On the door of a vacuum's dust bin, this ring keeps three air spaces apart where the dirty air comes in, with up to 25 kPa across it. The door, in polycarbonate, has a neck 60 mm inside and 64 mm outside that runs inward from the plate at 193 mm to its end at 177 mm, heights being taken from the bin's opposite end. A 57 mm duct passes through the neck, and a tube of 70 mm bore ends at 182 mm around it; the ring leaves both and finds them again at each of 5,000 emptyings. Make 100,000 a year.

Two sliding fits on one neck suggest one soft ring with a lip inside and a bead outside. I mould it in TPE over the neck as a second shot. It then needs no groove and can't be dragged off by the duct, since it holds 16 mm of the neck's outside and its end face.

The inner lip narrows to 56 mm, 0.5 mm a side under the duct. It hangs free beyond the neck's end, so it can bend. The outer bead is 71 mm across and presses 0.5 mm a side into the tube. Its lower flank slopes, to lead it back into the tube's bore. A shoulder 70.3 mm across meets the tube's mouth.

Between them the ring is 68 mm across and clears the tube, which keeps friction low. Two mould splits free the bead and the shoulder.

The model, in CadQuery:

```python
"""Inlet seal."""

import cadquery as cq

RIB = 1.5
PLATE_Z = 193
NECK_R, NECK_Z, DUCT_R = (30, 32), 177, 28  # opening for the vacuum's inlet duct
RING_R, RING_BEAD_R, RING_Z, RING_STEP_Z = 34, 35.5, 174, 182


def outline(*corners):
    """A polygon; a corner with a third number is rounded to that radius."""
    points = [c[:2] for c in corners]
    sketch = cq.Sketch().polygon(points + points[:1])
    for u, v, radius in (c for c in corners if len(c) == 3):
        sketch = sketch.vertices(cq.selectors.NearestToPointSelector((u, v, 0))).fillet(radius).reset()
    return sketch


def ring(*corners):
    return cq.Workplane("XZ").placeSketch(outline(*corners)).revolve(360, (0, 0, 0), (0, 1, 0))


throat, neck = NECK_R
# An inner lip for the inlet duct, an outer bead and a shoulder for the fine-dust tube
seal = ring((neck + 0.2, PLATE_Z), (neck, NECK_Z), (throat, NECK_Z), (DUCT_R, RING_Z + 0.7), (DUCT_R, RING_Z),
            (DUCT_R + 0.8, RING_Z), (throat + 0.7, RING_Z + RIB, 0.5), (neck - 0.3, RING_Z), (RING_R + 0.4, RING_Z),
            (RING_BEAD_R + 0.2, RING_Z + RIB, 0.4), (RING_R, RING_Z + 2.5, 1), (RING_R, RING_STEP_Z - 0.8, 1),
            (RING_BEAD_R - 0.3, RING_STEP_Z, 0.4), (RING_R - 0.5, RING_STEP_Z + 7), (RING_R - 0.4, PLATE_Z))

result = seal
```
